Inside an upright press, a hollow profile stands on a steel deck, and both must share one axis with the ram. Design the piece that lines them up, one per press, two presses a year.

Take the deck's top as z = 0. The deck has an accurate 63 mm recess, 4 mm deep, with a 44 mm bore below it. In that bore sits a plain bush for the 40 mm ram, which must not work its way up. The profile's bore is also 63 mm, but only as extruded, and the profile is lowered over your piece by hand.

A rubber buffer ring, 58 mm outside and 42 mm inside, will be glued on top at z = 4. It catches the ram's head at the end of its stroke. The ram runs through the middle and must never touch.

The two bores are equal in size but not in accuracy, so the ring has two outside diameters. The lower half is 62.95 mm, close in the deck's recess. The upper half is 62.7 mm, with 0.3 mm of play for the extruded bore. A chamfer at the top guides the profile on.

Its height is 8 mm, half in each piece, which brings the buffer to z = 4. The hole is 42 mm. That clears the ram by 1 mm all round, yet covers the edge of the 44 mm bore and so shuts the bush in.

About 10 mm of solid ring is left under the buffer, and it rests on the recess floor, so stopping blows go straight into the deck. It is turned from C45 bar, blackened, and glued into the recess so that it stays put when the profile comes off.

The model, in CadQuery:

```python
"""Centring ring. Here z = 0 is its underside, on the recess floor, 4 mm below the deck's top."""

import cadquery as cq

LEAD_IN = 0.5
PLAY = 0.05
PROFILE_BORE = 63
PROFILE_SPIGOT = PROFILE_BORE - 0.3
RAM_D = 40
CENTRING_H = 8  # half in the deck and half in the profile's bore
CENTRING_PROFILE = [(PROFILE_SPIGOT - 2 * LEAD_IN, CENTRING_H), (PROFILE_SPIGOT, CENTRING_H - LEAD_IN), (PROFILE_SPIGOT, CENTRING_H / 2), (PROFILE_BORE - PLAY, CENTRING_H / 2 - LEAD_IN)]


def turned(points):
    """Revolves a profile of (diameter, z) about z."""
    return cq.Workplane("XZ").polyline([(d / 2, z) for d, z in points]).close().revolve(360, (0, 0), (0, 1))


d = PROFILE_BORE - PLAY
bore = RAM_D + 2

result = turned([(bore, CENTRING_H), *CENTRING_PROFILE, (d, LEAD_IN), (d - 2 * LEAD_IN, 0), (bore, 0)])
```
